Please design the cover for the lamps under a drone's arm ends. There are four on each craft, 12,000 a year. It keeps sea water out of the lamp pocket and lets the light be seen from the side as well as from below.

The hull has a recess for it, 62.3 × 33.3 mm with 16 mm corners, 1 mm deep, with a ledge about 1.8 mm wide round the pocket. At one end of the recess a notch 6 mm wide lets a blade in. Datum is the ledge: the lamp board, 42 × 22, hangs 4.6 mm above it, with three LEDs 14.3 apart along the middle. Below the ledge nothing limits you.

It sees sun, salt, sand and knocks on landing. A dealer must be able to prise it off whole to reach the lamp and the motor's screws behind.

To be seen from the side, the lamp cover has to stand proud of the arm. I make it a shallow bowl, 7.2 mm deep from the ledge, so 6.2 mm shows below the hull. Polycarbonate takes the knocks and the prising, in a UV-stabilised grade, since the plain one turns yellow and brittle in the sun, and moulding suits 12,000 a year.

A rim 62 × 33 mm and 1.4 mm thick drops into the recess with 0.15 mm all round and is bedded in neutral silicone, which seals yet lets go under a blade. The bowl's wall is an even 1.6 mm, with sides at 6 degrees and its edge rounded 5.5 mm outside and 3.9 inside, so it leaves the mould easily and has no sharp corner to crack there. Under the rim, the corner where it meets the bowl's outside has a 0.5 mm radius, since polycarbonate cracks from a sharp notch there when it's knocked or prised.

The gate is on the rim's end, where I cut a flat 0.7 mm back. Its stub then can't hold the lens off its seat. The flat goes at the notch.

CAD program (CadQuery, mm):

```python
"""Lens."""

import math
import cadquery as cq

LENS_L = 62
LENS_W = 33
LENS_H = 6.2
LENS_WALL = 1.6
LENS_SEAT = 1
LENS_RIM = 1.5
LENS_RIM_T = 1.4
LENS_ROOT_R = 0.5  # under the rim, where a sharp corner would crack
GATE_SINK = 0.7  # room for the stub of a gate, 0.5 high at most: a flat on the lens's rim


def tan(angle):
    return math.tan(math.radians(angle))


def rounded_block(width, length, radius, z0, z1, draft):
    """A block with round corners, of that size at z0, leaning in by draft toward z1."""
    less = abs(z1 - z0) * tan(draft)
    start = cq.Sketch().rect(width, length).vertices().fillet(radius)
    end = cq.Sketch().rect(width - 2 * less, length - 2 * less).vertices().fillet(radius - less)
    return (
        cq.Workplane("XY", origin=(0, 0, z0))
        .placeSketch(start, end.moved(cq.Location(cq.Vector(0, 0, z1 - z0))))
        .loft(ruled=True)
    )


def lens_outline(inset, z0, z1, draft):
    return rounded_block(LENS_L - 2 * inset, LENS_W - 2 * inset, LENS_W / 2 - inset - 0.5, z0, z1, draft)


def lens_body(inset):
    body = lens_outline(LENS_RIM + inset, 0, inset - LENS_H - LENS_SEAT, 6)
    return body.faces("<Z").edges().fillet(5.5 - inset)


lens = lens_body(0).union(lens_outline(0, 0, -LENS_RIM_T, 3))
underside = lens.faces("|Z").faces("<Z[-2]").val()  # the rim's, between the bowl's bottom and the seat
lens = lens.newObject(underside.innerWires()[0].Edges()).fillet(LENS_ROOT_R)
lens = lens.cut(lens_body(LENS_WALL))

# the gate's flat, which lies at the pry notch
gate_plane = cq.Plane(origin=(GATE_SINK - LENS_L / 2, 0, 0), xDir=(0, 1, 0), normal=(1, 0, tan(3)))
lens = lens.cut(cq.Workplane(gate_plane).rect(LENS_W, LENS_W).extrude(-5))

result = lens
```
